Needed: the central fin pack of a 205 W processor cooler, 50,000 a year. Sizes in mm; x from the processor's centre toward the air inlet, z from the top of the base.
- Air, about 10 l/s for the whole cooler, blows along x from a 60 mm fan, whose housing wall stands at x = 24.
- The housing has two top flaps, from z = 59.3 to 60.3 and from x = 6 forward. The pack stands between them, in a gap 45.6 wide.
- The pack is soldered to a flat base that ends at x = -54.
- Two 6 mm heat pipes slide through crosswise and are soldered in, at (x -31, z 48) and (x -15, z 26.5). Each brings about 50 W.
- Single fins hook onto both outer faces. They grip upright teeth 1.2 wide and 0.4 thick at x = -34 and -12.4, from z = 58.9 to 60.3, and need 0.8 free beside each tooth.
- Room above ends at z = 67.
- Dry air; the whole cooler may weigh 600 g.

Much surface at little mass points to thin aluminium. I take 27 fins of 1050-H14, 0.4 mm thick at 1.68 mm pitch, which leaves 1.28 mm for air and makes the pack 44.1 mm wide, 0.76 mm clear of the housing's flap on either side. Each is 74 mm long, from the base's rear edge to 4 mm short of the fan's housing, and 60.3 mm high to match the fan.

Flanges folded at top and bottom reach the next fin. They set the pitch, close each channel but for short breaks, so little air leaves upward, and give the solder a broad foot on the base. The last fin is plain, as the single fin beside it brings its own flanges.

The pipe holes are 6.2 mm with collars as deep as the pitch, so solder joins pipe and fin along the whole pack. A notch above each hole holds the paste. The collar follows only the round hole and stays open across the notch, 2 mm wide. Round the notch it couldn't be stamped: the notch's round end, 1 mm in radius, holds 0.6 mm³ of metal, and a collar there would take 1.9 mm³. The top flanges stop beside the teeth to leave room for the hooking fins.

A progressive die stamps and zips the pack. Nickel plating lets the solder wet it.

CAD program (CadQuery, mm):

```python
"""Middle fins, drawn lying down: x is the brief's x, y is the brief's z, and z runs across the pack from the first fin's outer face."""

from math import asin, cos, radians, sin
import cadquery as cq

SIDES = (1, -1)
base_l = 108
pipes = {-1: (-31, 48), 1: (-15, 26.5)}
fin_t, fin_pitch, fin_h = 0.4, 1.68, 60.3
fin_count = 27
fin_front = 20  # 4 short of the fan's housing
fin_r, fold_r = 1, 0.2
flange_back, flange_gap = 2, (-24.7, -21.7)  # the top flanges begin so far from the rear edge, and break here
lock_xs, lock_w = (-34, -12.4), 1.2  # rows of locks: two ears of each fin grip a tooth of the next; the zipper die's own ears are not drawn
ear_w = 0.8
paste_w, paste_h = 2, 5.2  # notch for solder paste, up from the pipe's axis
pipe_hole = 6.2
sheet_t = 1
flap_gap = 0.4
wall_h = fin_h - sheet_t - flap_gap


def outline(points):
    """A closed wire from corners (x, y) or (x, y, radius)."""
    face = cq.Face.makeFromWires(cq.Wire.makePolygon([cq.Vector(*p[:2]) for p in points], close=True))
    for x, y, r in (p for p in points if len(p) > 2):
        corner = min(face.Vertices(), key=lambda v: (v.Center() - cq.Vector(x, y)).Length)
        face = face.fillet2D(r, [corner])
    return face.outerWire()


def pipe_arch(x, z, r):
    """Corners of the round top over a pipe, from rear to front, with the paste notch in it."""
    points, neck = [], asin(paste_w / 2 / r)
    flank = radians(90)
    mid, far = (flank + neck) / 2, r / cos((flank - neck) / 2)
    for k in (-1, 1):
        corners = [
            (x + k * far * sin(mid), z + far * cos(mid), r - 0.05),
            (x + k * paste_w / 2, z + r * cos(neck)),
            (x + k * paste_w / 2, z + paste_h, 0.45 * paste_w),
        ]
        points += corners[::-k]
    return points


def pipe_eye(x, z):
    """The hole for a pipe."""
    r = pipe_hole / 2
    return [(x - r, z - r, r - 0.02), *pipe_arch(x, z, r), (x + r, z - r, r - 0.02)]


def prism(wires, height):
    """Wires on the XY plane, extruded upward."""
    return cq.Workplane("XY").add(wires).toPending().extrude(height)


rear = -base_l / 2
tooth, gap = lock_w / 2, lock_w / 2 + ear_w
steps = [(gap, fin_h), (gap, wall_h), (tooth, wall_h), (tooth, fin_h)]
teeth = [(x + k * u, z) for x in lock_xs[::-1] for k in SIDES for u, z in steps[::k]]
corners = [(rear, fin_h, flange_back), (rear, 0), (fin_front, 0), (fin_front, fin_h, fin_r), *teeth]
tops = sorted([rear + flange_back, *flange_gap, *(x + k * gap for x in lock_xs for k in SIDES), fin_front - fin_r])
feet = [rear + fin_t, fin_front - fin_t]
flanges = [(a, b, z) for ends, z in ((tops, fin_h), (feet, 0)) for a, b in zip(ends[::2], ends[1::2])]

eyes = [outline(pipe_eye(*pipes[s])) for s in SIDES]
plate = prism([outline(corners)], fin_t).cut(prism(eyes, fin_t))

# flanges and collars
rounds = [cq.Wire.makeCircle(pipe_hole / 2 + fin_t, cq.Vector(*pipes[s]), cq.Vector(0, 0, 1)) for s in SIDES]
collars = prism(rounds, fin_pitch).cut(prism(eyes, fin_pitch))  # open across the paste notch, which has no metal for a collar
fin = plate.union(collars)
for a, b, z in flanges:
    fin = fin.union(
        cq.Workplane("XY")
        .moveTo((a + b) / 2, abs(z - fin_t / 2))
        .rect(b - a, fin_t)
        .extrude(fin_pitch)
    )

fold = (
    cq.Workplane("XY")
    .box(2 * base_l, fin_h, fin_pitch, centered=(True, False, False))
    .edges(">Y and <Z")
    .fillet(fold_r)
)
fin = fin.intersect(fold)

fins = (
    cq.Workplane("XY")
    .pushPoints([(0, 0, i * fin_pitch) for i in range(fin_count - 1)])
    .eachpoint(fin.val())
)
stack = plate.translate((0, 0, (fin_count - 1) * fin_pitch)).union(fins)

result = stack
```
